This wing rib holds the middle hinge of an aileron. Make 80 a year, one per wing.

Datum: the leading edge at the rib, y aft along the chord, z up. The chord is 180 mm, the section 12.7% thick with 3% parabolic camber. The skins are 0.5 mm thick. A strip fills the nose back to y = 8.

The main spar is at y = 52: a 3 mm web, half-lapped from above, with a 12 × 2 mm cap under each skin. A 3 mm rear spar at y = 129 is half-lapped in the same way.

The hinge axis is at y = 138, z = 3.8, in a bush 5.5 mm across and 4 mm wide. The aileron leaves a slot 4.6 mm wide, reaching 5.8 mm behind the axis. The pushrod can load this hinge with 65 N, and air adds about 10 N.

Liquid foam is later poured along the wing and must pass the rib.

Skins, caps and spars meet its edges, so a flat rib of 3 mm laser-cut plywood is enough. It also fits the aileron's 4.6 mm slot with room on both sides.

The outline lies 0.65 mm under the wing surface, for the skin and its bond line. Slots open at the top take the two spars, and shallow seats take the caps.

Behind the rear spar the rib runs on as a tongue that ends in a 4.8 mm radius about the hinge. That clears the aileron by 1 mm. The 5.74 mm hole leaves 1.9 mm of wood around the bush. Under 75 N the two sides see 6.5 MPa (75 N over 11.6 mm²). The weaker place is below the rear spar's slot: 6.8 mm of height is left, and sees about 14 MPa.

Two windows, ahead of and behind the main spar, let the foam through. They leave a 3.5 mm border under each skin.

The model, in OpenSCAD:

```openscad
// Rib C, drawn flat: x runs aft, y up, and z through the wood. The brief's datum, the leading edge, lies at x = 503.4, y = 271.6.

$fn = 96;

GLUE = 0.15;  // bond line on shells and frames
BOND = 2 * GLUE;  // a printed bore is this much wider than what is bonded into it
PLY = 3;  // frames, ribs and webs
SLOT = PLY + 0.25;
ROOT_X = 130;
TIP_X = 1560;
WING = [[ROOT_X, 436, 716, 260, 0.13], [TIP_X, 523, 674, 275, 0.125]];  // x, leading edge, trailing edge, chord line, thickness ratio
WING_CAMBER = 0.03;
SKIN = 0.5;
TRAILING = 1.3;
SPAR_Y = 555;
SPAR_FROM = 136;
SPAR_TO = 1532;
CAP = [12, 2];
RIBS = [680, 909, 1236, 1400];  // inboard faces
NOSE_SHARE = 0.045;
AILERON_FROM = 914;
AILERON_CHORD = 42;
HINGE_BUSH = [5.5, 4];
REAR_SPAR = 8;
UNDER_SKIN = SKIN + GLUE;

function steps(a, b, count, bias = 1) =
    [for (k = [0:count]) a + (b - a) * pow(k / count, bias)];

function mix(a, b, f) = a + (b - a) * f;

// The slopes of a cubic spline at its points, from point i on; c and d carry the elimination.
function slopes(p, last, i, c, d) =
    i == len(p) - 2 ? [d - c * last, last] :
    let (
        c1 = 1 / (4 - c),
        d1 = (3 * (p[i + 2] - p[i]) - d) * c1,
        rest = slopes(p, last, i + 1, c1, d1)
    ) concat([d - c * rest[0]], rest);

// A smooth curve through evenly timed points, with `fine` facets between neighbours.
function curve(p, fine = 8) =
    let (
        n = len(p) - 1,
        first = (-11 * p[0] + 18 * p[1] - 9 * p[2] + 2 * p[3]) / 6,
        last = (11 * p[n] - 18 * p[n - 1] + 9 * p[n - 2] - 2 * p[n - 3]) / 6,
        m = slopes(p, last, 0, 0, first)
    ) concat(
        [for (i = [0:n - 1], j = [0:fine - 1])
            let (t = j / fine, r = 1 - t)
            p[i] * (1 + 2 * t) * r * r + m[i] * t * r * r
            + p[i + 1] * t * t * (3 - 2 * t) - m[i + 1] * t * t * r],
        [p[n]]
    );

// Leading edge, trailing edge, chord line and thickness ratio of a straight-tapered panel at x.
function panel(rows, x) =
    let (
        a = rows[0],
        b = rows[1],
        f = (x - a[0]) / (b[0] - a[0]),
        le = mix(a[1], b[1], f),
        te = mix(a[2], b[2], f)
    ) [le, te, mix(a[3], b[3], f),
       ((1 - f) * a[4] * (a[2] - a[1]) + f * b[4] * (b[2] - b[1])) / (te - le)];

// A point on the aerofoil's outline; s is the root of the share of its chord.
function outline_point(le, te, ratio, camber, s, side) =
    let (
        u = s * s,
        half = 5 * ratio * (te - le)
            * (0.2969 * s - 0.126 * u - 0.3516 * pow(u, 2) + 0.2843 * pow(u, 3) - 0.1036 * pow(u, 4))
            + u * s * TRAILING / 2
    ) [le + u * (te - le), 4 * camber * (te - le) * u * (1 - u) + side * half];

// (y, z) on the upper (1) or lower (-1) side of a four-digit aerofoil at the share u of its chord, `inset` under the skin.
function foil_point(le, te, ratio, camber, u, side, inset = 0) =
    u == 0 ? [le + inset, 0] :
    let (
        s = sqrt(u),
        p = outline_point(le, te, ratio, camber, s, side),
        run = outline_point(le, te, ratio, camber, s + 1e-4, side)
            - outline_point(le, te, ratio, camber, s - 1e-4, side),
        way = run / norm(run)
    ) [u < 1 ? p[0] + side * inset * way[1] : p[0], p[1] - side * inset * way[0]];

FOIL = [for (f = steps(0, 1, 14)) f * f];

// A closed aerofoil, as far back as the share `to` of its chord, which lies along x.
module foil(le, te, ratio, camber = 0, inset = 0, to = 1)
    polygon(curve(concat(
        [for (i = [14:-1:0]) foil_point(le, te, ratio, camber, FOIL[i] * to, 1, inset)],
        [for (i = [1:14]) foil_point(le, te, ratio, camber, FOIL[i] * to, -1, inset)]
    )));

// A point of the hollow's edge, `wall` under the skin.
function inner(le, te, ratio, camber, wall, y, side) =
    let (
        h = foil_point(le, te, ratio, camber, (y - le) / (te - le), side)[1],
        ahead = foil_point(le, te, ratio, camber, (y - 0.1 - le) / (te - le), side)[1]
    ) [y, h - side * wall * norm([1, (h - ahead) / 0.1])];

// The hollow of an aerofoil between two stations, `wall` under its skin.
module foil_room(le, te, ratio, camber, wall, start, end) {
    ys = steps(start, end, 8, 1.6);
    polygon(concat(
        curve([for (y = ys) inner(le, te, ratio, camber, wall, y, 1)]),
        curve([for (i = [8:-1:0]) inner(le, te, ratio, camber, wall, ys[i], -1)])
    ));
}

// The height of a panel's upper (1) or lower (-1) side, or of its mean line (0).
function skin_z(rows, x, y, side, inset = 0) =
    let (p = panel(rows, x))
    p[2] + foil_point(p[0], p[1], p[3], WING_CAMBER, (y - p[0]) / (p[1] - p[0]), side, inset)[1];

// A spar cap lies flat under its skin: the height of its outer face at x.
function cap_z(x, side) =
    let (
        inset = UNDER_SKIN + (side > 0 ? 0.45 : 0.15),
        a = skin_z(WING, SPAR_FROM, SPAR_Y, side, inset),
        b = skin_z(WING, SPAR_TO, SPAR_Y, side, inset)
    ) mix(a, b, (x - SPAR_FROM) / (SPAR_TO - SPAR_FROM));

function cap_angle(side) =
    let (middle = (SPAR_FROM + SPAR_TO) / 2)
    atan((skin_z(WING, middle, SPAR_Y + 1, side) - skin_z(WING, middle, SPAR_Y - 1, side)) / 2);

// Where the aileron's hinge line crosses the station x.
function hinge_at(x) =
    let (ends = [for (s = [AILERON_FROM, TIP_X])
        let (y = panel(WING, s)[1] - AILERON_CHORD) [y, skin_z(WING, s, y, 0)]])
    mix(ends[0], ends[1], (x - AILERON_FROM) / (TIP_X - AILERON_FROM));

x = RIBS[2] + PLY / 2;
station = panel(WING, x);
le = station[0];
te = station[1];
z = station[2];
ratio = station[3];
nose = le + NOSE_SHARE * (te - le);  // where the nose strip ends and the ribs begin
hinge = hinge_at(x);
spar = hinge[0] - REAR_SPAR - PLY / 2;

// Ahead of the spar and behind it. The foam runs through them.
module rib_windows()
    for (span = [[nose + 6, SPAR_Y - 11], [SPAR_Y + 11, spar - 6]])
        translate([0, z])
            foil_room(le, te, ratio, WING_CAMBER, UNDER_SKIN + 3.5, span[0], span[1]);

linear_extrude(PLY)
    difference() {
        union() {
            translate([0, z])
                foil(le, te, ratio, WING_CAMBER, UNDER_SKIN, (hinge[0] - le) / (te - le));
            // the tongue of the middle hinge
            translate(hinge)
                circle(4.8);
        }
        translate([nose + BOND - 30, z - 20])
            square([30, 40]);
        rib_windows();
        for (side = [1, -1])
            translate([SPAR_Y, cap_z(x, side)])
                rotate(cap_angle(side))
                    square([CAP[0] + 0.3, 2 * CAP[1] + 0.3], center = true);
        translate([SPAR_Y - SLOT / 2, skin_z(WING, x, SPAR_Y, 0) - 0.1])
            square([SLOT, 30]);
        translate([spar - (SLOT + 0.15) / 2, hinge[1] + 1])
            square([SLOT + 0.15, 30]);
        translate(hinge)
            circle(HINGE_BUSH[0] / 2 + 0.12);
    }
```
